A jewelry box's body is glued up from raw board and needs a pink skin that hides every edge a child can see. 50,000 a year.

Body, in mm from its lower edge and the middle of each face:
- 114.6 square, 66.4 high, open on top. Rims 4 thick, but 2.5 at the back.
- Drawer opening in front, 106.6 x 31.5, its lower edge at 4. A drawer of 105.4 x 30.5 must still slide through.
- Front fixings at height 60.1: nails of 1.2 at ±14.6, a stud's tail of 2.8 at 0. A metal plate covers them.
- Back, seen from inside: 2 mm rivets at ±35 and ±45, height 57.1, under hinges; a turning stem of 5.4 at (0, 20.1); M2.5 screws at (26.5, 11.6), (-10.6, 46.1), (11.8, 51.1).
- Linings cover the inside walls up to the rim, except in the rear 26 mm. There a ledge goes in after the skin, its top at 64.6, with 0.5 mm of room to the sides and to the back's thin rim. A 112 mm square sheet covers the underside.
- The finished body may be 115.5 wide.

One band of 0.15 mm pink card goes round all four walls, so there is a single joint. With glue it adds 0.2 mm a face, which leaves an opening of 106.2 x 31.1 mm and 0.4 mm a side for the drawer. I place the joint just behind the front right corner: the band comes round from the front and laps 2 mm onto the side, so the front shows no seam.

Except at the stem's hole, the card never ends at an edge. On top it folds over the rims and 5 mm down inside, where the linings hide it, and at the back the ledge. Below it turns 5 mm under the floor, where the bottom sheet covers all but its outer 1.5 mm. Four flaps fold 5 mm into the drawer's opening. The turn-ins have mitred ends, so they don't pile up in the corners. The mitres don't meet, though, and the card leaves a bare line of board 0.4 to 0.8 mm wide across each corner of the rim. At the two back corners it runs on down inside to the ledge, as no lining hides it there. The underside's corners have such a line too, and about 2 mm of it lies outside the bottom sheet. In the drawer's opening each flap stops 0.8 mm short of the corners in front and 5.5 mm at its inner end, so the card leaves board bare there too.

So I have the glued body painted in the card's pink before the band goes on. The rim's top and the underside are painted for 6 mm each way from their corners, and the back corners also 5 mm down inside. The opening's corners get the same paint, 6 mm each way and 6 mm deep. It is a matt water-based paint, so that the card's glue holds on it, and it must be dry before the band is glued. As a child can touch it, it must meet EN 71-3.

A steel-rule die cuts blank and holes in one stroke. Nails, rivets and screws get 3 mm holes, which plates, hinges and screw heads cover. The stud gets 4 mm and the stem 8. Nothing covers the 1.3 mm gap round the stem, and the hole's wall is in sight there, so that wall gets the same paint.

The model, in FreeCAD:

```python
"""Body wrap, its front toward -Y.

z = 0 is the paper's underside, SKIN below the body's lower edge.
SEAM and KEY_Z count from the bottom sheet's underside, another SKIN lower.
The board is painted pink at the corners and in the stem's hole, where the paper leaves it bare.
"""

import math
import FreeCAD as App
import Part
from FreeCAD import Vector

WIDTH = 115
SEAM = 67
PAPER, SKIN = 0.15, 0.2  # the wrap alone, and with its glue
BOARD = 4
REBATE = 1.5
OUT = WIDTH / 2 - SKIN  # middle to the boards' outer faces
IN = OUT - BOARD
FOOT = 2 * SKIN  # the boards stand on the wrap's turn-in and the bottom sheet
FLOOR_TOP, OPENING_H = FOOT + BOARD, 31.5
WRAP_LAP = 2  # the wraps go round the corners and lap this far onto the sides
EDGE = 2 * PAPER  # outer radius of a fold
TUCK = 5  # the wraps go over the rims and this far down inside, under the linings and behind the ledge, and as far into the drawer's opening
MOUTH_W, MOUTH_H = 2 * (IN - SKIN), OPENING_H - 2 * SKIN  # the opening, inside its paper
DRAWER_Z = FLOOR_TOP + SKIN
PLATE_OFF = 6.5
NAIL_X = 14.6
HINGE_X = 40
HINGE_HOLES = (-5, 5)
HINGE_DROP = 9.5
KEY_Z = 20.5  # the winding shaft's height in the case
MOUNTS = [(-8.5, -26.5), (26, 10.6), (31, -11.8)]


def folded(points, t, radius):
    """The section of a sheet that is folded square along these points of its middle."""
    r = radius + t / 2
    points = [Vector(x, y, 0) for x, y in points]
    way = (points[1] - points[0]).normalize()
    here = points[0] + Vector(way.y, -way.x, 0) * (t / 2)
    edges = []
    # along the left side of the sheet, and back along the other
    for path in (points, points[::-1]):
        ways = [(q - p).normalize() for p, q in zip(path, path[1:])]
        first, last = [p + Vector(-d.y, d.x, 0) * (t / 2) for p, d in ((path[0], ways[0]), (path[-1], ways[-1]))]
        edges.append(Part.makeLine(here, first))
        here = first
        for fold, a, b in zip(path[1:-1], ways, ways[1:]):
            centre = fold + (b - a) * r
            bend = r - a.cross(b).z * t / 2
            start, middle, end = centre - b * bend, centre + (a - b) * (bend / math.sqrt(2)), centre + a * bend
            edges += [Part.makeLine(here, start), Part.Arc(start, middle, end).toShape()]
            here = end
        edges.append(Part.makeLine(here, last))
        here = last
    return Part.Face(Part.Wire(edges))


LATCH_NAILS = [[(s * NAIL_X, SEAM + up * PLATE_OFF) for s in (-1, 1)] for up in (-1, 1)]  # body, lid
HINGE_FIXINGS = [[(s * HINGE_X + dx, SEAM + up * HINGE_DROP) for s in (-1, 1) for dx in HINGE_HOLES] for up in (-1, 1)]
BACK_HOLES = [(0, KEY_Z, 8)] + [(-y, KEY_Z + x, 2.9) for x, y in MOUNTS]  # key and movement screws
BODY = (WIDTH, WIDTH, SEAM - SKIN, (BOARD, BOARD, BOARD - REBATE, BOARD),
        [[(x, z - SKIN, 3) for x, z in LATCH_NAILS[0]] + [(0, SEAM - PLATE_OFF - SKIN, 4)],
         [(x, z - SKIN, 3) for x, z in HINGE_FIXINGS[0]] + [(x, z - SKIN, max(d, 3)) for x, z, d in BACK_HOLES]])
MOUTH_Z, FLAP = DRAWER_Z + MOUTH_H / 2 - SKIN, (TUCK, TUCK, TUCK)


def rim_widths(rims, k):
    """Over the paper: of wall k, and of its left and right neighbours."""
    return [rims[(k + i) % 4] + 2 * SKIN for i in (0, -1, 1)]


def mitres(length, left, right):
    """Where a turn-in ends: at its first fold, and left and right at its far side."""
    return length / 2 - 2 * EDGE, left + EDGE - length / 2, length / 2 - right - EDGE


def turn_in(length, rim, left, right, tuck=0):
    """Paper that comes up at y = 0, is folded over a rim at z = 0 with mitred ends, and may be tucked down behind it."""
    m, (half, x0, x1) = PAPER / 2, mitres(length, left, right)
    points = [(m, -2 * EDGE), (m, -m), (rim - m, -m), (rim - m, -tuck)][: 3 + bool(tuck)]
    sheet = folded(points, PAPER, PAPER).extrude(Vector(0, 0, 2 * half))
    # stand the section up in the YZ plane
    sheet = sheet.rotated(Vector(0, 0, 0), Vector(1, 1, 1), 120).translated(Vector(-half, 0, 0))
    corners = [(half, 0), (half, EDGE), (x1, rim - EDGE), (x1, rim), (x0, rim), (x0, rim - EDGE), (-half, EDGE), (-half, 0)]
    outline = Part.makePolygon([Vector(x, y, 0) for x, y in corners + corners[:1]])
    return sheet.common(Part.Face(outline).extrude(Vector(0, 0, -TUCK)))


def wrap(w, d, h, rims, holes):
    """Paper round a shell: a band that laps itself and is turned under."""
    x, y = (w - PAPER) / 2, (d - PAPER) / 2
    ear = [(x + SKIN, -y), (x + SKIN, WRAP_LAP - d / 2)]
    band = [(x, EDGE - d / 2), (x, y), (-x, y), (-x, -y), *ear]
    paper = folded(band, PAPER, PAPER).extrude(Vector(0, 0, h - 2 * EDGE)).translated(Vector(0, 0, EDGE))
    flaps = []
    for k, (length, across) in enumerate([(w, d), (d, w)] * 2):
        over = turn_in(length, *rim_widths(rims, k), TUCK).translated(Vector(0, -across / 2, h))
        under = turn_in(length, *FLAP).rotated(Vector(0, 0, 0), Vector(0, 1, 0), 180).translated(Vector(0, -across / 2, 0))
        for flap in (over, under):
            flaps.append(flap.rotated(Vector(0, 0, 0), Vector(0, 0, 1), 90 * k))
    paper = paper.multiFuse(flaps)
    for side, side_holes in zip((-y, y), holes):
        for hx, hz, hd in side_holes:
            paper = paper.cut(Part.makeCylinder(hd / 2, 1, Vector(hx, side - 0.5, hz), Vector(0, 1, 0)))
    return paper


mouth = Vector(0, -WIDTH / 2, MOUTH_Z)
opening_w, opening_h = MOUTH_W + 2 * EDGE, MOUTH_H + 2 * EDGE
opening = Part.makeBox(opening_w, 1, opening_h, mouth - Vector(opening_w / 2, 0.5, opening_h / 2))
flaps = []
for k, (length, across) in enumerate([(MOUTH_W, MOUTH_H), (MOUTH_H, MOUTH_W)] * 2):
    flap = turn_in(length, *FLAP).translated(Vector(0, 0, -across / 2))
    flaps.append(flap.rotated(Vector(0, 0, 0), Vector(0, 1, 0), 90 * k).translated(mouth))
result = wrap(*BODY).cut(opening).multiFuse(flaps).removeSplitter()
Part.show(result)
```
